A prosthetic forearm hangs on the limb by suction alone, and this part keeps the air out at the mouth. Arm and load weigh 12.3 N, which draws 4 kPa over the limb's section.

Heights are from the forearm shell's flat brim, positive toward the elbow. The shell's bore is 66.4 mm. Inside it stands a rigid cup, 62.9 mm in bore and 66 mm outside. The cup ends in a bead of 68 mm diameter, from 0.8 to 2 mm high. The seal must stay on that bead and also close the 0.8 mm gap between bead and brim.

The limb has a girth of 195 mm, about 62 mm across. It can lose a tenth of its girth in a day and is pried sideways when the hand is pushed. The seal touches skin and sweat for eight hours and is taken off for washing. Ten a year.

Skin contact, sweat and a lot of stretch point to silicone, pressed in a simple mould.

The seal is a sleeve with a 0.8 mm wall, turned over the cup's bead like a cuff. Its hem is 1 mm thick and goes into the 0.8 mm gap, so it is squeezed by 20% and seals cup to shell. No glue is needed, and it peels off for washing.

Two lips inside touch the limb. They open to 50 mm. The sleeve is 61.3 mm in bore, so a 62 mm limb folds them flat against it: their edges stretch by 5 mm all round, and the limb is squeezed to just under 60 mm, about 4% of its girth, as is usual in a suction socket. After losing a tenth of its girth the limb is still 56 mm across, and the lips stay on it while it sits in the middle, with 3 mm to spare all round. The second lip is there for when prying lifts the first.

Prying sets how far the lips reach in. It can move that shrunken limb 1.9 mm aside, and the lips still touch its far side, with 1.1 mm to spare. Lips that open to 54.4 mm would both come off there by about 1 mm; the suction would go, and the arm could drop. Folded flat, each lip takes up 7.1 mm of the sleeve's length, so the second lip's root is 11.8 mm below the brim, 7.2 mm from the first one's. At 10 mm the lips would overlap.

Both lips lean toward the elbow. Once the limb has shrunk enough to free them, outside air gets behind them and presses them on the skin; until then the limb itself holds them flat. They taper from 1.2 mm at the root to 0.7 mm at the edge (1.4 and 0.8 mm measured along the limb), to stay soft there. The grip still has to be tried on each wearer.

CAD program (build123d, mm):

```python
"""Brim seal. Its hem is turned over the cup's bead, and is squeezed 20% between bead and shell. Two lips stretch 5 round the limb, where they lie flat on the sleeve. They stay on the skin when it loses a tenth of its girth and is then pried aside.
They lean toward the elbow, and the outside air presses them on: arm and payload draw 4 kPa, and 10 kPa hold 30 N. The lips are thinner toward the edge, to stay soft there."""

from build123d import *

BRIM_BORE = 66.4
LINER_SEAT = BRIM_BORE / 2 - 0.15
LINER_WALL = 1.6
LINER_BEAD = 68
LINER_TOP = 2
BRIM_SEAL, HEM = 0.8, 1  # the seal's wall, which is the tan line round the brim, and its hem before it is squeezed to the same
LIP_BORE, LIP_ROOTS, LIP_ROOT, LIP_RISE = 50, (-4.6, -11.8), 1.4, 3.2  # folded flat, a lip takes up 7.1 of the 7.2 between the roots

mouth, bead, tip = LINER_SEAT - LINER_WALL, LINER_BEAD / 2, LIP_BORE / 2
inside, outside, top = mouth - BRIM_SEAL, bead + BRIM_SEAL, LINER_TOP + BRIM_SEAL
lips = [point for z in LIP_ROOTS for point in ((inside, z + LIP_ROOT), (tip, z + LIP_RISE + BRIM_SEAL), (tip, z + LIP_RISE), (inside, z))]
with BuildPart() as seal:
    with BuildSketch(Plane.XZ) as section:
        Polygon((LINER_SEAT, 0), (outside, 0), (outside, top), (inside, top), *lips, (mouth, LIP_ROOTS[-1]), (mouth, LINER_TOP), (bead, LINER_TOP), (bead, HEM), (LINER_SEAT, HEM), align=None)
        fillet(section.vertices().group_by(Axis.Y)[-1], BRIM_SEAL)
    revolve(axis=Axis.Z)

result = seal.part
```
